Design the bolt that draws a hinged clamp shut, at 100,000 a year. It swings on a 3 mm cross pin in a fork that is 5.7 mm wide at its tightest beside the pin, with a rounded root 5.5 mm from the pin's axis, and its shank drops into a second fork 5.6 mm wide. An M5 x 0.8 wing nut, 10 mm deep in the thread and 21.5 mm tall over its wings, pulls it with 1,800 N; measured from the pin's axis, the nut's face is at 36 mm when the user starts to tighten and at 20 to 22 mm when tight, where the bolt's end must not stand above the wings, and the clamp is baked at 150 C.

The bolt needs an eye at one end and a long thread at the other. Heading a ball on 23MnB4 wire, trimming it flat and rolling the thread gives both with little waste, and hardening follows.

The eye is a ball 8.5 mm across, cut to 5.2 mm thick. That leaves about 0.25 mm a side in the fork and clears the rounded root. Its 3.2 mm hole turns freely on the pin, and a 1.5 mm fillet joins ball and shank.

The length is 39.5 mm from the pin's axis. It leaves about 3.5 mm for the nut to catch at 36 mm, yet with the nut at 20 mm the end stays 2 mm below the wing tops. The thread is 26 mm long and starts 13.5 mm from the axis, so the nut never runs out of it. At 1,800 N the M5 section of 14.2 mm² carries 127 MPa in tension.

CAD program (CadQuery, mm):

```python
"""Swing bolt."""

import math

import cadquery as cq

BOLT_D = 5
BOLT_L = 39.5
TIP = 0.6
EYE_D = 8.5
EYE_T = 5.2
EYE_HOLE = 3.2
NECK_R = 1.5

# centre of the neck fillet, tangent to the eye and the shank
neck_x = BOLT_D / 2 + NECK_R
neck_z = math.sqrt((EYE_D / 2 + NECK_R) ** 2 - neck_x**2)
k = (EYE_D / 2) / (EYE_D / 2 + NECK_R)

bolt = (
    cq.Workplane("XZ")
    .moveTo(0, -EYE_D / 2)
    .threePointArc((EYE_D / 2, 0), (k * neck_x, k * neck_z))
    .tangentArcPoint((BOLT_D / 2, neck_z), relative=False)
    .lineTo(BOLT_D / 2, BOLT_L - TIP)
    .lineTo(BOLT_D / 2 - TIP, BOLT_L)
    .lineTo(0, BOLT_L)
    .close()
    .revolve(360, (0, 0), (0, 1))
)

# flats of the eye
bolt = bolt.intersect(cq.Workplane("XY").box(2 * EYE_D, EYE_T, 3 * BOLT_L))

eye_hole = cq.Workplane("XZ").circle(EYE_HOLE / 2).extrude(EYE_T, both=True)
bolt = bolt.cut(eye_hole)

result = bolt
```
